- Closes the underside of a robot vacuum's swivelling two-wheel drive, keeps dust and hair off its gears, and holds the axle up from below.
- Datum: middle of the axle, which lies along x; z up; mm.
- Body above: joint at z 0. Outline 39 round, cut to 26.4 wide along x; wall 1.8, hollow inside. Screw holes for 2.2 screws at (0, ±14.5), heads 4.2 across. It holds the upper half of the axle's bearings, in its two side walls.
- Axle: 4 across, 111 rpm. Gear on it: 14.8 across, from x 4.3 to 11.2.
- Wheels: inner faces at x ±13.5.
- Floor at z -17; strips 6 high must pass beneath.
- At the drive's peak the gear pushes the axle down with 13 N and along y with 51 N.
- 50,000 a year.

The cap is half of two bearings, so it is moulded in acetal, which runs well on steel. Parting the mould at the axle lets the core form the half bores, 4.2 mm for a 4 mm axle.

A 2 mm plate follows the body's outline, 26.4 mm wide, and leaves 0.3 mm to each wheel. Under the axle it bulges into a half-round trough. The trough's inner radius of 8 mm clears the gear by 0.6, and its outer radius of 9.8 ends 7.2 mm above the floor, over a 6 mm strip.

The 51 N acts along the joint, where screws in clearance holes would let the halves shift. Four dowels, 2 mm high, therefore stand in the corners of the body's hollow and locate the cap to about 0.1 mm.

The two screw heads sit in shallow rings, half a millimetre deep.

CAD program (FreeCAD, mm):

```python
"""Turret cap."""

import math

import FreeCAD as App
import Part
from FreeCAD import Vector

DRAFT = 1.0
FINE_DRAFT = 0.6
PLAY = 0.2
SMALL = {"head": 4.2, "clear": 2.5}
TURRET_D, TURRET_W, TURRET_T, CAP_T, TROUGH_R = 39, 26.4, 1.8, 2, 9.8
TURRET_SCREWS = [(0, -14.5), (0, 14.5)]
SHAFT_D = 4


def lean(height, angle=DRAFT):
    """How far a drafted wall moves in over its height."""
    return abs(height) * math.tan(math.radians(angle))


def block(length, width, depth):
    """A block below z = 0 with drafted ends along x."""
    top = length / 2
    bottom = top - lean(depth)
    y = -width / 2
    outline = Part.makePolygon([
        Vector(-top, y, 0),
        Vector(top, y, 0),
        Vector(bottom, y, -depth),
        Vector(-bottom, y, -depth),
        Vector(-top, y, 0),
    ])
    return Part.Face(outline).extrude(Vector(0, width, 0))


def posts(places, d, root, tip, draft=FINE_DRAFT):
    """Round posts that are d across at their tips."""
    return [
        Part.makeCone(d / 2 + lean(tip - root, draft), d / 2, abs(tip - root),
                      Vector(x, y, root), Vector(0, 0, tip - root))
        for x, y in places
    ]


def holes(places, d, mouth, end):
    return [
        Part.makeCylinder(d / 2, abs(end - mouth), Vector(x, y, mouth), Vector(0, 0, end - mouth))
        for x, y in places
    ]


def barrel(d, x0, x1):
    """A cylinder along x."""
    return Part.makeCylinder(d / 2, x1 - x0, Vector(x0, 0, 0), Vector(1, 0, 0))


def make_turret_cap():
    half = TURRET_W / 2
    dowel_x = half - TURRET_T - 1.1
    dowel_y = math.sqrt((TURRET_D / 2 - TURRET_T - 1.1) ** 2 - dowel_x ** 2)

    # Round plate and trough, trimmed together to the drafted sides
    plate = Part.makeCone(TURRET_D / 2, TURRET_D / 2 - lean(CAP_T), CAP_T,
                          Vector(0, 0, 0), Vector(0, 0, -1))
    cap = plate.fuse(barrel(2 * TROUGH_R, -half - 1, half + 1))
    cap = cap.common(block(TURRET_W, 2 * TURRET_D, TROUGH_R + 1)).removeSplitter()

    # Hollow, rounded everywhere but at its mouth
    hollow = barrel(2 * (TROUGH_R - TURRET_T), -half, half)
    hollow = hollow.common(block(TURRET_W - 2 * TURRET_T, 2 * TROUGH_R, TROUGH_R)).removeSplitter()
    solid = hollow.Solids[0]
    hollow = solid.makeFillet(TURRET_T / 2, [e for e in solid.Edges if e.CenterOfMass.z < -0.1])
    cap = cap.cut(hollow)
    cap = cap.cut(barrel(SHAFT_D + PLAY, -TURRET_W, TURRET_W))

    dowels = posts([(sx * dowel_x, sy * dowel_y) for sx in (-1, 1) for sy in (-1, 1)], 1.7, 0, 2, 4)
    bosses = posts(TURRET_SCREWS, SMALL["head"] + 2.4, -CAP_T, -CAP_T - 0.5)
    cap = cap.fuse(dowels + bosses).removeSplitter()
    cap = cap.cut(holes(TURRET_SCREWS, SMALL["head"] + 0.5, -CAP_T - 0.5, -CAP_T))
    cap = cap.cut(holes(TURRET_SCREWS, SMALL["clear"], 0, -CAP_T))
    return cap.removeSplitter()


result = make_turret_cap()
Part.show(result)
```
